A roller conveyor is levelled on site by six M16 studs beside its frame. I need the bracket that joins the frame to each stud, 72 a year.

Datum is the lower outer edge of the conveyor's side, a vertical steel face 130 mm high. The stud stands upright, 35 mm out from that face. One nut below the bracket carries it, and one above locks it; both measure 24 mm across flats and need a spanner. The bracket's underside should be level with the lower edge.

The conveyor full of boxes weighs about 1000 kg and has ten supports. The floor is uneven, so let one bracket carry 1.5 kN. The connection to the conveyor is permanent.

An L shape gives one leg for the frame and one for the nuts. Rolled angle has it already, so I saw 80 mm lengths of 60 x 60 x 6 mm S235 angle, drill one hole and weld the upright leg to the side.

The 17.5 mm hole is 35 mm from the back of the angle. That leaves 29 mm to the inside of the upright leg and 25 mm to the free edge, where a nut's corners reach out 14 mm.

The flat leg bends at its root: 1500 x 29 = 43.5 N m on 80 x 6² / 6 = 480 mm³ gives 91 MPa. This is well below yield, even though the load is about one and a half times an equal share.

The model, in build123d:

```python
"""Jack lug."""

import math
from build123d import *

X, Y, Z = Vector(1, 0, 0), Vector(0, 1, 0), Vector(0, 0, 1)
SIDE = Plane.YZ
CUT = Mode.SUBTRACT
CLEAR = {4: 4.5, 5: 5.5, 6: 6.6, 8: 9, 10: 11, 12: 13.5, 16: 17.5, 20: 22}
BED_W = 1020
JACK_X = 545
JACK_LUG_T = 6


def at(origin, up=Z, x=None):
    """A place whose own z points along up."""
    return Location(Plane(origin=origin, x_dir=x or (Y if abs(up.X) > 0.9 else X), z_dir=up))


def boss(d, starts, way, length, mode=Mode.ADD):
    with Locations(*[at(start, way) for start in starts]):
        Cylinder(d / 2, length, align=(Align.CENTER, Align.CENTER, Align.MIN), mode=mode)


def holes(d, mouths, way, depth):
    boss(d, mouths, way, depth, CUT)


def angle(plane, wide, high, wall, radius=0):
    """An L with its heel at the origin; with a radius it is folded from sheet."""
    u, v = math.copysign(wall, wide), math.copysign(wall, high)
    with BuildSketch(plane) as sketch:
        Polygon((0, 0), (wide, 0), (wide, v), (u, v), (u, high), (0, high), align=None)
        if radius:
            fillet(sketch.vertices().sort_by_distance((u, v, 0))[0], radius)
            fillet(sketch.vertices().sort_by_distance((0, 0, 0))[0], radius + wall)
    return sketch.sketch


with BuildPart() as p:
    extrude(angle(SIDE, 60, 60, JACK_LUG_T), 40, both=True)
    holes(CLEAR[16], [(0, JACK_X - BED_W / 2, 0)], Z, JACK_LUG_T)

result = p.part
```
